The lower front of a transport robot needs an outer skin that also carries its contact bumper. Heights are from the floor, other distances from the robot's middle.

- Body: 590 mm wide, its front face 430 mm ahead, with front corners of 110 mm radius.
- Side covers begin 216 mm ahead of the middle; a fine, even seam is wanted.
- Above, the skin meets a plate whose underside is at 141 mm. The chassis plate's underside is at 36 mm. Keep 30 mm clear of the floor.
- Eight angle brackets of 2 mm sheet, spot-welded to the skin's inner face, hold it: four are screwed up under the chassis plate, and four are bolted to the plate above.
- A bumper strip, 14 mm high and centred at 44 mm, is bonded round front and corners. Its lead enters 72 mm to the robot's right of the middle.
- A camera looks out of a recess 71 x 33 mm, centred at 68 mm.
- Knocks from furniture and shoes; 200 a year; no dedicated forming tool.

With no forming tool allowed, the skin has to come from flat sheet. I use 2 mm 5052 aluminium, laser-cut, with both 110 mm corners rolled.

It is one strip from side to side. The bumper therefore gets a surface without joints to bond to, and the only upright seams are at the side covers. Each end stops 0.25 mm short of its seam line.

The skin runs from 34 to 141 mm above the floor, so it covers the chassis plate's edge and meets the plate above. Developed, it is about 920 mm long and weighs some 0.5 kg.

Only two openings are cut: the 71 x 33 mm camera window, with 1 mm corners, and a 5 mm hole for the bumper's lead, on the strip's centre line. The window's lower edge lies 0.5 mm above the bumper, so it does not cut into the bonding face.

The model, in FreeCAD:

```python
"""Nose cover."""

import FreeCAD as App
import Part
from FreeCAD import Vector

WIDTH = 590
LENGTH = 860
CORNER = 110
SIDE, END = WIDTH / 2, LENGTH / 2
SKIRT = 34  # lower edge of the covers
SHEET = 2  # thickness of the skin
SEAM = 0.25  # each cover stops this far from the line of its seam
SIDE_CHAMFER = 216
SLOT_LOW = 144
LINER = 3
SLOT_END, SLOT_UNDER = -SIDE_CHAMFER - SEAM, SLOT_LOW - LINER
BUMPER_LOW = 37
BUMPER_H = 14
BUMPER_Z = BUMPER_LOW + BUMPER_H / 2
RIBBON_LEAD = -72
RECESS_W = 71
RECESS_H = 33
RECESS_Z = 68


def nose_outline(inset):
    """The face within the nose's outline, moved in by inset."""
    x, y, r = SIDE - inset, END - inset, CORNER - inset
    d = r * (1 - 0.5 ** 0.5)  # from the corner's sides to the middle of its arc
    a, b = Vector(-x, SLOT_END, SKIRT), Vector(-x, -y + r, SKIRT)
    c, e = Vector(-x + r, -y, SKIRT), Vector(x - r, -y, SKIRT)
    f, g = Vector(x, -y + r, SKIRT), Vector(x, SLOT_END, SKIRT)
    edges = [
        Part.LineSegment(a, b).toShape(),
        Part.Arc(b, Vector(-x + d, -y + d, SKIRT), c).toShape(),
        Part.LineSegment(c, e).toShape(),
        Part.Arc(e, Vector(x - d, -y + d, SKIRT), f).toShape(),
        Part.LineSegment(f, g).toShape(),
        Part.LineSegment(g, a).toShape(),
    ]
    return Part.Face(Part.Wire(edges))


def nose_wall():
    return nose_outline(0).cut(nose_outline(SHEET))


cover = nose_wall().extrude(Vector(0, 0, SLOT_UNDER - SKIRT))

recess = Part.makeBox(
    RECESS_W, SHEET + 2, RECESS_H,
    Vector(-RECESS_W / 2, -END - 1, RECESS_Z - RECESS_H / 2),
)
recess = recess.makeFillet(1, [e for e in recess.Edges if e.BoundBox.YLength > SHEET])
# the bumper's lead is potted in it
lead = Part.makeCylinder(2.5, SHEET + 2, Vector(RIBBON_LEAD, -END - 1, BUMPER_Z), Vector(0, 1, 0))
cover = cover.cut(recess).cut(lead)

result = cover.removeSplitter()
Part.show(result)
```
